- Carries torque from a gear to a finger crank in a robot gripper: 4.9 N m normally, 9.7 N m if one finger alone meets the object.
- Datum: the crank's mid-plane, z up.
- Crank: 8 mm wide, z = −4 to 4, with a broached hexagon 7.00 mm across flats.
- Gear: z = −22.6 to −16.2, the same hexagon, turned the same way. It's fitted last, from below; a cover lies at z = −23.
- Bearings: bushes of 8 mm bore from z = −14.2 to −4.2, and of 6 mm bore from 4.2 to 14.2.
- The shaft enters the crank from below, and then the lower bush from above.
- Above: a sensor board at z = 17.5 reads a Ø4 × 2 mm magnet on the shaft's end, across about 2 mm of air.
- Finger play should be small.
- 400 a year, greased.

The assembly order sets the shape. The shaft must pass up through the crank, so its upper journal is Ø5.97, smaller than the hexagon. Its lower end must pass an 8 mm bush, so the hexagon's corners are rounded by 0.6 mm, which brings them to about Ø7.9.

I turn it from 42CrMo4 and mill two hexagons in line, at z = −4 to 4 and −22.9 to −16.2. Between them the shaft stays Ø7.97, as journal and as the shoulder on which the crank rests. At 9.7 N m the hexagon sees about 9,700 / (π/16 × 6.97³) = 146 MPa in shear, which is past the yield of plain mild steel, 0.58 × 235 = 136 MPa.

The flats are 6.97 mm across, 0.03 under the broached holes. That allows about half a degree of play each way in each hexagon, and so about one degree each way between gear and crank, which is why each flat is held to ±0.01. The top ends at z = 13.5, which puts a 2 mm magnet 2 mm below the sensor board.

CAD program (build123d, mm):

```python
"""Crank shaft."""

from types import SimpleNamespace
from build123d import *

PRESS = 0.03
CASE_H = 54
COVER_T = 4
DECK = 16
LINK_PLAY = 0.2


def stage(module, pinion, wheel, width, shift, backlash, bearing):
    """A pair of spur gears. The pinion's teeth are shifted out and the wheel's in; it stands at that bearing from the wheel."""
    return SimpleNamespace(**locals())


STAGES = [stage(0.3, 10, 52, 1.8, 0.4, 0.02, 325), stage(0.4, 12, 48, 1.8, 0.3, 0.02, 75), stage(0.4, 12, 48, 1.8, 0.3, 0.02, 115), stage(0.5, 12, 52, 4, 0.3, 0.03, 267), stage(0.8, 14, 46, 6.4, 0, 0.06, 225)]
GEAR_W = STAGES[-1].width
CRANK_SHAFT = 8
CRANK_JOURNAL = 6
CRANK_HEX = 7
HEX_PLAY = 0.03
CRANK_W = 8


def contour(outside, inside=()):
    """The closed half section of a turned piece. Corners are (diameter, z) or (diameter, z, chamfer), both lists from the +z end."""
    corners = [*outside, *reversed(inside or [(0, outside[0][1]), (0, outside[-1][1])])]
    points = []
    for k, (d, z, *edge) in enumerate(corners):
        here = Vector(d / 2, z)
        near = [Vector(c[0] / 2, c[1]) for c in (corners[k - 1], corners[(k + 1) % len(corners)])]
        points += [here + (p - here).normalized() * edge[0] for p in near] if edge else [here]
    return [(p.X, p.Y) for p in points]


def section(outside, inside=()):
    with BuildSketch(Plane.XZ) as sketch:
        with BuildLine():
            Polyline(contour(outside, inside), close=True)
        make_face()
    return sketch.sketch


HALF_H = CASE_H / 2 - COVER_T
GEAR_Z = -DECK - LINK_PLAY - GEAR_W
SHAFT_ENDS = (0.1 - HALF_H, DECK - 2.5)


def crank_hex(play=0):
    """Crank and gear sit on hexagons of the crank shaft."""
    with BuildSketch() as sketch:
        RegularPolygon((CRANK_HEX - play) / 2, 6, major_radius=False)
        fillet(sketch.vertices(), 0.6)
    return sketch.sketch


def crank_shaft_profile():
    return [(CRANK_JOURNAL - PRESS, SHAFT_ENDS[1], 0.3), (CRANK_JOURNAL - PRESS, CRANK_W / 2), (CRANK_SHAFT - PRESS, CRANK_W / 2, 0.2), (CRANK_SHAFT - PRESS, SHAFT_ENDS[0], 0.2)], []


HEX_SEATS = [(-CRANK_W / 2, CRANK_W / 2), (SHAFT_ENDS[0], GEAR_Z + GEAR_W)]

with BuildPart() as shaft:
    revolve(section(*crank_shaft_profile()), Axis.Z)
    for z0, z1 in HEX_SEATS:
        with BuildSketch(Plane.XY.offset(z0)):
            Circle(CRANK_SHAFT)
            add(crank_hex(HEX_PLAY), mode=Mode.SUBTRACT)
        extrude(amount=z1 - z0, mode=Mode.SUBTRACT)

result = shaft.part
```
